On a tile cutter, one piece joins the hand lever, the scoring tool and the breaking foot, and turns on the carriage's pivot. From the pivot's axis, x runs along the lever and y up the tool.

- Pivot pin 24.95 mm, between faces 29.2 mm apart, each with a 0.5 mm shim.
- Lever: 14 mm bar on the x axis, M14 x 1.5 near its tip. The tip clamps the tool at x = 40.
- Tool: 10 mm shank at x = 36.
- Foot: hinged at (10.5, -30.5) on a 6 mm spring pin, which may swell to 6.3 mm between ears 17 mm apart. It is 12 mm thick, centred on the hinge. It must swing freely between stops 15 and 94 degrees forward (towards -x) of straight down (-y). At the forward stop a magnet in the foot's front face, 19 mm from the hinge, needs steel to hold on to.
- Loads: 490 N down on the lever at x = 374; 5.9 kN up at the hinge.
- 4,000 a year.

Bending from the lever is the hard case. At the tool's bore the moment is 490 x 338 = 166 N m. A neck 24 mm square keeps 14 x 24 mm there, so it sees about 123 MPa, and the lug below adds to the section. A356-T6 yields at about 185 MPa, so a gravity casting in that temper will do.

The lever screws into 17 mm of thread and then bears in a 23 mm reamed mouth, so the thread does not carry the bending alone. Pressing down loads the underside of the mouth, so the neck runs on below the lever to x = 80 and is cut away above it.

The hub is 28 mm wide and leaves 0.2 mm between the shims. The lug is 16 mm wide, and its 6.4 mm hole lets the swollen pin turn. Its toe is the rear stop. A countersunk M4 steel screw under the hub is the magnet's target. The cored pivot bore and the hub faces have stock for machining; the other bores are drilled from solid.

The part in FreeCAD (millimetres):

```python
"""Holder."""

from math import copysign, degrees, radians, tan

import FreeCAD as App
import Part
from FreeCAD import Vector

DRAFT = 2
HUB_R = 22.5
HUB_W = 28
PIVOT_D = 25
LEVER_ANGLE, NECK_TOP, NECK_W, STEM_X = 22, 64, 24, 36
NECK_L, NECK_END = 80, 2  # the neck runs on under the lever
LUG_W = 16
LUG_R = 7.5
HINGE = (10.5, -30.5)
HINGE_D = 6
HINGE_PLAY = 0.4
STEM_D = 10
FLAT_DEPTH = 1
LEVER_D = 14
THREAD_PITCH = 1.5
LEVER_X = STEM_X + STEM_D / 2 - FLAT_DEPTH
FOOT_T = 12
MAGNET_DROP = 19
PARK, SHOULDER_AT = 72, 7  # degrees from plumb with the lever raised by LEVER_ANGLE: forward, where the magnet meets its striker, and back, where the foot meets the holder's toe

X, Y, Z = Vector(1, 0, 0), Vector(0, 1, 0), Vector(0, 0, 1)


def slope(degrees):
    return tan(radians(degrees))


def drafted(corners, height):
    """Prism up from XY that narrows by DRAFT; corners are (x, y, radius), anticlockwise."""
    inset = height * slope(DRAFT)
    lift = Z * height
    points = [Vector(x, y, 0) for x, y, _ in corners]
    sides, base, roof, joints = [], [], [], []
    for i, (_, _, radius) in enumerate(corners):
        point = points[i]
        a = (point - points[i - 1]).normalize()
        b = (points[(i + 1) % len(points)] - point).normalize()
        left_a, left_b = Vector(-a.y, a.x, 0), Vector(-b.y, b.x, 0)
        miter = (left_a + left_b) * (1 / (1 + left_a.dot(left_b)))
        if radius == 0:
            joint = (point, point + miter * inset + lift)
            joints.append((joint, joint, []))
            continue
        axis = a.cross(b)
        r = copysign(radius, axis.z)  # negative in a reentrant corner
        centre = point + miter * r
        middle = (left_a + left_b).normalize()
        low = [centre - n * r for n in (left_a, middle, left_b)]
        high = [centre + n * (inset - r) + lift for n in (left_a, middle, left_b)]
        arcs = [Part.Arc(*low).toShape(), Part.Arc(*high).toShape()]
        sides.append(Part.makeLine(low[0], high[0]).revolve(centre, axis, degrees(a.getAngle(b))))
        joints.append(((low[0], high[0]), (low[2], high[2]), arcs))
    for (_, (low_1, high_1), arcs), ((low_2, high_2), _, _) in zip(joints, joints[1:] + joints[:1]):
        base += [*arcs[:1], Part.makeLine(low_1, low_2)]
        roof += [*arcs[1:], Part.makeLine(high_1, high_2)]
        sides.append(Part.Face(Part.makePolygon([low_1, low_2, high_2, high_1, low_1])))
    caps = [Part.Face(Part.Wire(edges)) for edges in (base, roof)]
    return Part.makeSolid(Part.Shell(sides + caps))


PARKED, SHOULDERED = (
    App.Placement(Vector(*HINGE, 0), App.Rotation(Z, turn - LEVER_ANGLE)) for turn in (-PARK, SHOULDER_AT)
)
STRIKER = PARKED * App.Placement(Vector(-FOOT_T / 2, -MAGNET_DROP, 0), App.Rotation(Y, 90))
STRIKER_HEAD = 8.96

# hub, neck, spine and lug are made as upper halves
half = NECK_W / 2
hub = Part.makeCone(HUB_R, HUB_R - HUB_W / 2 * slope(DRAFT), HUB_W / 2)

neck = drafted(
    [(0, -half, 0), (NECK_L, -half, 0), (NECK_L, NECK_END, 0), (NECK_TOP, half, 0), (0, half, 0)], half
)
neck = neck.makeChamfer(
    3, [e for e in neck.Edges if e.CenterOfMass.z > half - 0.1 and e.CenterOfMass.x > NECK_TOP]
)

# the spine's section runs round the arc, turns a little at its start and goes straight down to the neck
start = Vector(11, 21.5, 0)
centre = Part.Circle(start, Vector(-14, 20, 0), Vector(-22, -8, 0)).Center
inward = (centre - start).normalize()
flank = Vector(31, 11, 0) - start
turn = degrees(inward.getAngle(flank)) - 90
rise, inset = Z * 8, 8 * slope(14)
section = Part.Face(
    Part.makePolygon([start, centre, centre + rise, start + inward * inset + rise, start])
)
below = Part.Face(
    Part.makePolygon(
        [Vector(-30, y, z) for y, z in ((-8, 0), (-8 + inset, 8), (-30, 8), (-30, 0), (-8, 0))]
    )
).extrude(X * 60)
spine = [
    section.revolve(centre, Z, 180).cut(below),
    section.revolve(start, Z, turn),
    section.rotated(start, Z, turn).extrude(flank),
]

# carries the foot, stops it with its toe, and lengthens the stem's bore
toe = [
    SHOULDERED.multVec(Vector(FOOT_T / 2 + x, y, 0))
    for x, y in ((0, -8), (0, -17.5), (6, -17.5))
]
nose = (HINGE[0] - LUG_R, HINGE[1] - LUG_R)
outline = [
    (nose[0], -8, 0),
    (*nose, 6),
    *[(p.x, p.y, 1.5) for p in toe],
    (STEM_X - 7, -27.5, 6),
    (STEM_X + 9, -27.5, 6),
    (NECK_TOP, -8, 0),
]
lug = drafted(outline, LUG_W / 2)

# collar round the stem
collar = Part.Face(
    Part.makePolygon(
        [
            Vector(STEM_X + x, half - 1 + y, 0)
            for x, y in ((0, 0), (8, 0), (7.6, 2.3), (3, 2.8), (0, 2.8), (0, 0))
        ]
    )
).revolve(Vector(STEM_X, half - 1, 0), Y, 360)

# the striker's seat
seat = Part.Face(
    Part.makePolygon(
        [
            Vector(x, 0, z)
            for x, z in (
                (0, -8.2),
                (6 + 8 * slope(DRAFT), -8.2),
                (6, -0.2),
                (4, -0.1),
                (0, -0.1),
                (0, -8.2),
            )
        ]
    )
).revolve(Vector(0, 0, 0), Z, 360)
seat.Placement = STRIKER

upper = hub.multiFuse([neck, *spine, lug])
holder = upper.multiFuse([upper.mirror(Vector(0, 0, 0), Z), collar, seat]).removeSplitter()

# M4
screw = Part.makeCylinder(2, 9.2, Vector(0, 0, 0), -Z).fuse(
    Part.makeCone(STRIKER_HEAD / 2, 0, STRIKER_HEAD / 2, Vector(0, 0, 0), -Z)
)
screw.Placement = STRIKER

for tool in (
    Part.makeCylinder(PIVOT_D / 2, 2 * HUB_W, Vector(0, 0, -HUB_W)),
    Part.makeCylinder((HINGE_D + HINGE_PLAY) / 2, 2 * HUB_W, Vector(*HINGE, -HUB_W)),
    Part.makeCylinder(STEM_D / 2, 2 * NECK_L, Vector(STEM_X, -NECK_L, 0), Y),
    Part.makeCylinder(LEVER_D / 2, NECK_L - LEVER_X, Vector(NECK_L, 0, 0), -X),
    Part.makeCylinder((LEVER_D - THREAD_PITCH) / 2, NECK_L - LEVER_X + 2.5, Vector(NECK_L, 0, 0), -X),
    screw,
):
    holder = holder.cut(tool)

result = holder.removeSplitter()
Part.show(result)
```
